This part joins a small geared motor to toy bricks and carries its motor and gear pins; 100,000 are needed a year. From the middle of its underside, 9.6 mm below its top, bricks join at x = ±16, y = ±4 (4.8 mm studs, 1.8 high, above and below) and 4.8 mm pins cross at x = ±16, z = 5.8. The motor (10 mm round, 8 over flats, 3 mm front bush) hangs at x = -6.63 with its face at z = 6.1, and must stay in while gears are stacked. A 1 mm pin stands at (-1.99, 0.95) from z = 6.3, and a pin with a 2 mm foot at (4, 0) from z = 3.5; the latter takes 25 N sideways at z = 15.2. Covers, 24 × 16 mm, close both faces with 1.2 mm screws at (±10.4, ±6.4); the lower one is hollow down to z = -6.6, and the upper one holds the 1 mm pin's top from z = 17.75 up. A twin 1.3 mm lead leaves at the middle of the +y side's lower edge and may be pulled with 20 N.

Studs, seats and pockets in one piece, at this volume, mean moulding; ABS gives the studs their grip. Two slides form the cross holes.

A 1.2 mm deck carries the motor and both pins. The loaded pin's seat is 5.4 mm deep, so 25 N at 9 mm from its middle presses the rim with about 28 MPa, and 1 mm ribs tie its boss to the walls. The thin pin's seat is 1.45 mm deep, and a partition under it takes the force of pressing in.

The motor is a push fit: ribs on its flats, rounds and bush each interfere by 0.04 mm and crush, so moulding scatter doesn't loosen it. The deck ribs run on down as a 6.5 mm capstan for the lead, with a fork beside it.

Studs are 4.88 mm, to grip. The square sockets leave only 0.73 mm beside the ears' slots, a thin wall to fill.

CAD program (CadQuery, mm):

```python
"""Middle case. The split ears with their studs, sockets and pin holes; between them, the gear deck and the motor's pocket."""

from math import cos, radians, sin, sqrt, tan
import cadquery as cq

PITCH = 8
STEP = 9.6
STUD_D, STUD_H, STUD_BORE, STUD_BORE_DEPTH = 4.8, 1.8, 3.2, 2.3
PIN_HOLE_D, PIN_HOLE_Z, MOUTH_D, MOUTH_DEPTH = 4.8, 5.8, 6.2, 0.8
SOCKET_DEPTH = 2.2
RECESS_SIZE = (2 * PITCH + STUD_D, PITCH + STUD_D)
STUD_OVERSIZE, STUD_RIB_D, STUD_RIB_H = 0.08, 0.5, 0.02
LENGTH, BODY_W, STUD_SPAN = 5 * PITCH, 2 * PITCH, 4 * PITCH
DRAFT, PLATE, CORNER_R, EDGE_R, EDGE_BREAK = 0.5, 1.2, 0.4, 0.3, 0.12
PANEL_W = 14
RIB_W = 1.1
POST_R = 1.6
SLOT_W, SLOT_X = 1.6, 12.8
ROOM_L = 21.5
ROOM_W = 11.7
ROOT_R = 0.2
LIP_W, LIP_H, LIP_GAP, LEAD_IN = 0.8, 0.9, 13.5, 0.3
CAPSTAN_D = 6.5
CAPSTAN_Z = 4
FORK_W = 0.9
FORK_SLOT = 2.5
FORK_H = 1.8
SCREW_SPAN = RECESS_SIZE
CLEAR_D = 1.3
MIDDLE_WAIST_Z = STEP / 2
MESHES = [(0.2, 9, 38), (0.25, 10, 38), (0.25, 10, 38), (0.3, 10, 30)]
PINION_SHIFT = 0.35
WHEEL_SHIFT = -0.15
CENTRES = [module * ((pinion + wheel) / 2 + PINION_SHIFT + WHEEL_SHIFT) for module, pinion, wheel in MESHES]
OUTPUT_AT = cq.Vector(PITCH / 2, 0)
LOBE_ANGLE = 171
LAY_AT = OUTPUT_AT + cq.Vector(cos(radians(LOBE_ANGLE)), sin(radians(LOBE_ANGLE))) * CENTRES[3]
MOTOR_AT = cq.Vector(LAY_AT.x - sqrt(CENTRES[0] ** 2 - LAY_AT.y**2), 0)
DECK_Z = 16.9
END_PLAY = 0.05
FACES, WHEEL_GAPS = [0.8, 1, 3.7, 2.9], [0.5, 0.45, 0.6, 0.45]
WHEEL_Z = [DECK_Z + sum(WHEEL_GAPS[:mesh + 1]) + sum(FACES[:mesh]) for mesh in range(4)]
PIN_D = 1
LAY_PIN_Z = 15.9
PIN_FOOT_D = 2
PIN_FOOT_L = 5.5
OUTPUT_PIN_Z = WHEEL_Z[1] - END_PLAY - PIN_FOOT_L
PIN_CHAMFER = 0.1
PIN_GRIP = 0.015
PIN_MOUTH = 0.15
SEAT_FLOOR = 0.8
LAY_SEAT_Z, OUTPUT_SEAT_Z = WHEEL_Z[0] - END_PLAY, WHEEL_Z[1] - END_PLAY - PIN_CHAMFER
LAY_BOSS_D = 2.6
OUTPUT_BOSS_D = 3.7
DECK_RIB_W = 1
MOTOR_D = 10
MOTOR_FLATS = 8
MOTOR_Z = DECK_Z - PLATE
BUSH_D = 3
MOTOR_RIB_L = 2
MOTOR_PLAY = 0.15
CRUSH_D = 0.7
CRUSH_L = 3
CRUSH_LEAD = 1
CRUSH_SPAN = 4
RIB_CRUSH = 0.04


def level(z):
    return cq.Workplane("XY", origin=(0, 0, z))


def screw_hole(waist_z):
    """A clearance hole, drafted both ways from the waist where its two core pins meet."""
    flare = tan(radians(1.2 * DRAFT))
    profile = [
        (0, 0),
        (CLEAR_D / 2 + flare * waist_z, 0),
        (CLEAR_D / 2, waist_z),
        (CLEAR_D / 2 + flare * (STEP - waist_z), STEP),
        (0, STEP),
    ]
    return cq.Workplane("XZ").polyline(profile).close().revolve(360, (0, 0), (0, 1))


def rib_outline():
    """The four round-nosed ribs of the long sides, as two bars across the body."""
    return cq.Sketch().rarray(PITCH, PITCH, 2, 1).rect(RIB_W, BODY_W).reset().vertices().fillet(CORNER_R).reset()


def ear_outline():
    """One ear, with the round of the corner posts at its inner end."""
    inner, outer = SCREW_SPAN[0] / 2 - POST_R, LENGTH / 2
    return (
        cq.Sketch()
        .push([((inner + outer) / 2, 0)])
        .rect(outer - inner, BODY_W)
        .reset()
        .vertices("<X")
        .fillet(POST_R)
        .reset()
        .vertices(">X")
        .fillet(CORNER_R)
        .reset()
    )


def room_outline(inset=0.0):
    """The room inside the walls, with the screw posts in its corners."""
    return (
        cq.Sketch()
        .rect(ROOM_L - 2 * inset, ROOM_W - 2 * inset)
        .rarray(*SCREW_SPAN, 2, 2)
        .circle(POST_R + inset, mode="s")
        .reset()
        .vertices()
        .fillet(CORNER_R)
        .reset()
    )


under, deck, motor_face = STEP - PLATE, DECK_Z - STEP, MOTOR_Z - STEP
hole = screw_hole(MIDDLE_WAIST_Z)
slot_l = LENGTH - 2 * SLOT_X

case = (
    level(under)
    .rect(LENGTH, BODY_W)
    .extrude(PLATE)
    .edges("|Z")
    .fillet(CORNER_R)
    .cut(level(under).rarray(LENGTH, 1, 2, 1).rect(slot_l, SLOT_W).extrude(PLATE))
    .faces(">Z")
    .edges()
    .fillet(EDGE_BREAK)
)

# The walls: sunk panels between four corner posts and the ribs, and the split ears
ear = level(under).placeSketch(ear_outline()).extrude(-under, taper=DRAFT)
flare = under * tan(radians(DRAFT))
slots = level(0).rarray(LENGTH, 1, 2, 1).rect(slot_l + 2 * flare, SLOT_W + 2 * flare).extrude(under, taper=DRAFT)
walls = (
    level(under)
    .rect(SCREW_SPAN[0], PANEL_W)
    .extrude(-under, taper=DRAFT)
    .union(ear)
    .union(ear.mirror("YZ"))
    .union(level(under).placeSketch(rib_outline()).extrude(-under, taper=DRAFT))
    .cut(slots)
)
case = case.union(walls)

# The room under the deck; the end wall and a partition key the motor by its flats, and two ribs grip its rounds
flats, rounds = MOTOR_FLATS + MOTOR_PLAY, MOTOR_D - 2 * RIB_CRUSH
partition_x = MOTOR_AT.x + (flats + PLATE) / 2
rib_y = (rounds + MOTOR_RIB_L) / 2
wall_corners = cq.selectors.BoxSelector(
    (-PITCH, ROOM_W / 2 - 0.01, -1), (PITCH, ROOM_W / 2 + 0.01, 1)
) + cq.selectors.BoxSelector((-PITCH, -ROOM_W / 2 - 0.01, -1), (PITCH, -ROOM_W / 2 + 0.01, 1))
room = (
    room_outline()
    .push([(partition_x, 0)])
    .rect(PLATE, ROOM_W, mode="s")
    .reset()
    .push([(MOTOR_AT.x, -rib_y), (MOTOR_AT.x, rib_y)])
    .rect(PLATE, MOTOR_RIB_L, mode="s")
    .reset()
    .vertices(wall_corners)
    .fillet(EDGE_R)
    .reset()
)
pockets = (
    level(motor_face)
    .placeSketch(room)
    .extrude(-motor_face, taper=-DRAFT)
    .faces(">Z")
    .edges()
    .fillet(ROOT_R)
)
motor_mouth = (
    level(0)
    .moveTo(MOTOR_AT.x, MOTOR_AT.y)
    .circle(MOTOR_D / 2 + LEAD_IN)
    .extrude(LEAD_IN, taper=45)
    .intersect(
        level(0)
        .moveTo(MOTOR_AT.x, MOTOR_AT.y)
        .rect(MOTOR_FLATS + 2 * LEAD_IN, 2 * MOTOR_D)
        .extrude(LEAD_IN, taper=45)
    )
)
case = case.cut(pockets).cut(motor_mouth)

# The deck is sunk; a lip at each end of it locates the gear cover
case = case.cut(level(deck).placeSketch(room_outline()).extrude(STEP - deck))
lip = (
    level(deck)
    .placeSketch(room_outline())
    .extrude(STEP + LIP_H - deck)
    .faces(">Z")
    .edges()
    .chamfer(LEAD_IN)
    .cut(level(deck).placeSketch(room_outline(LIP_W)).extrude(STEP + LIP_H - deck))
    .cut(level(deck).moveTo((LAY_AT.x + OUTPUT_AT.x) / 2, 0).rect(LIP_GAP, BODY_W).extrude(STEP))
)
case = case.union(lip)

# The motor is a push fit: four crush ribs grip its flats, and three in the deck centre its front bush
crush = (
    cq.Workplane("XZ")
    .polyline([
        (0, -CRUSH_LEAD),
        (CRUSH_D / 8, -CRUSH_LEAD),
        (CRUSH_D / 2, 0),
        (CRUSH_D / 2, CRUSH_L),
        (0, CRUSH_L),
    ])
    .close()
    .revolve(360, (0, 0), (0, 1))
)
case = case.union(
    level(motor_face - CRUSH_L)
    .center(MOTOR_AT.x, MOTOR_AT.y)
    .rarray(MOTOR_FLATS + CRUSH_D - 2 * RIB_CRUSH, CRUSH_SPAN, 2, 2)
    .eachpoint(lambda loc: crush.val().moved(loc), True)
)
bush = (
    level(motor_face)
    .moveTo(MOTOR_AT.x, MOTOR_AT.y)
    .circle((BUSH_D + MOTOR_PLAY) / 2)
    .extrude(PLATE)
    .cut(
        level(motor_face)
        .center(MOTOR_AT.x, MOTOR_AT.y)
        .polarArray((BUSH_D + CRUSH_D) / 2 - RIB_CRUSH, 0, 360, 3)
        .circle(CRUSH_D / 2)
        .extrude(PLATE)
    )
)
bush_mouth = cq.Solid.makeCone(
    BUSH_D / 2 + MOTOR_PLAY,
    BUSH_D / 2 - MOTOR_PLAY,
    2 * MOTOR_PLAY,
    cq.Vector(MOTOR_AT.x, MOTOR_AT.y, motor_face),
)
case = case.cut(bush).cut(cq.Workplane(obj=bush_mouth))

# Under the deck, the output pin's boss is tied to all four walls by ribs, which take the axle's loads
brace_h = OUTPUT_PIN_Z - SEAT_FLOOR - MOTOR_Z
brace_l = (ROOM_L - flats) / 2 - MOTOR_AT.x
brace = (
    level(motor_face)
    .moveTo(OUTPUT_AT.x, OUTPUT_AT.y)
    .circle(OUTPUT_BOSS_D / 2 + ROOT_R)
    .extrude(brace_h, taper=DRAFT)
    .moveTo(OUTPUT_AT.x, OUTPUT_AT.y)
    .rect(DECK_RIB_W, ROOM_W + PLATE)
    .extrude(brace_h, taper=DRAFT)
    .moveTo(partition_x + brace_l / 2, 0)
    .rect(brace_l, DECK_RIB_W)
    .extrude(brace_h, taper=DRAFT)
)
case = case.union(brace)

# The ribs run on down as a capstan. The lead is wound round it and pressed into a fork, where it stays while the case is shut
capstan = (
    level(motor_face)
    .moveTo(OUTPUT_AT.x, OUTPUT_AT.y)
    .slot2D(CAPSTAN_D, DECK_RIB_W)
    .extrude(CAPSTAN_Z - MOTOR_Z, taper=DRAFT)
    .moveTo(OUTPUT_AT.x, OUTPUT_AT.y)
    .slot2D(CAPSTAN_D, DECK_RIB_W, 90)
    .extrude(CAPSTAN_Z - MOTOR_Z, taper=DRAFT)
)
case = case.union(capstan)
fork_flare = motor_face * tan(radians(DRAFT))
fork = (
    level(0)
    .center(0, (ROOM_W - FORK_W) / 2)
    .rarray(FORK_SLOT + FORK_W, 1, 2, 1)
    .rect(FORK_W, FORK_W)
    .extrude(-FORK_H)
    .faces("<Z")
    .edges()
    .chamfer(LEAD_IN)
    .union(
        level(motor_face)
        .center(0, ROOM_W / 2)
        .rarray(FORK_SLOT + FORK_W, 1, 2, 1)
        .rect(FORK_W + 2 * fork_flare, 2 * FORK_W + 2 * fork_flare)
        .extrude(-motor_face, taper=DRAFT)
    )
)
case = case.union(fork)

# On the deck, two bosses seat the pins; the lay pin's carries the first gear
for axis, boss_d, seat_z, foot_d, pin_z in (
    (LAY_AT, LAY_BOSS_D, LAY_SEAT_Z, PIN_D, LAY_PIN_Z),
    (OUTPUT_AT, OUTPUT_BOSS_D, OUTPUT_SEAT_Z, PIN_FOOT_D, OUTPUT_PIN_Z),
):
    case = case.union(level(deck).moveTo(axis.x, axis.y).circle(boss_d / 2).extrude(seat_z - DECK_Z))
    case = (
        case.copyWorkplane(level(seat_z - STEP))
        .moveTo(axis.x, axis.y)
        .cskHole(foot_d - PIN_GRIP, foot_d + 2 * PIN_MOUTH, 90, seat_z - pin_z)
    )

# Toy brick standard: hollow studs above, square sockets below, counterbored pin holes across
case = case.union(
    level(STEP).rarray(STUD_SPAN, PITCH, 2, 2).circle((STUD_D + STUD_OVERSIZE) / 2).extrude(STUD_H)
)
case = (
    case.copyWorkplane(level(STEP + STUD_H))
    .rarray(STUD_SPAN, PITCH, 2, 2)
    .hole(STUD_BORE, STUD_BORE_DEPTH)
    .faces(">Z")
    .edges()
    .fillet(EDGE_BREAK)
)
sockets = (
    level(0)
    .rarray(STUD_SPAN, PITCH, 2, 2)
    .rect(STUD_D, STUD_D)
    .extrude(SOCKET_DEPTH)
    .faces(">Z")
    .edges()
    .fillet(ROOT_R)
)
case = case.cut(sockets)
stud_rib_at = (STUD_D + STUD_RIB_D) / 2 - STUD_RIB_H
stud_ribs = [
    (x + dx * stud_rib_at, y + dy * stud_rib_at)
    for x in (-STUD_SPAN / 2, STUD_SPAN / 2)
    for y in (-PITCH / 2, PITCH / 2)
    for dx, dy in ((1, 0), (0, 1), (-1, 0), (0, -1))
]
case = case.union(level(0).pushPoints(stud_ribs).circle(STUD_RIB_D / 2).extrude(SOCKET_DEPTH))
for side in (-1, 1):
    face = cq.Plane(origin=(0, side * BODY_W / 2, PIN_HOLE_Z), xDir=(1, 0, 0), normal=(0, side, 0))
    case = (
        case.copyWorkplane(cq.Workplane(face))
        .rarray(STUD_SPAN, 1, 2, 1)
        .cboreHole(PIN_HOLE_D, MOUTH_D, MOUTH_DEPTH, BODY_W / 2)
    )

# Clearance holes of the screws
case = case.cut(level(0).rarray(*SCREW_SPAN, 2, 2).eachpoint(lambda loc: hole.val().moved(loc), True))

result = case
```
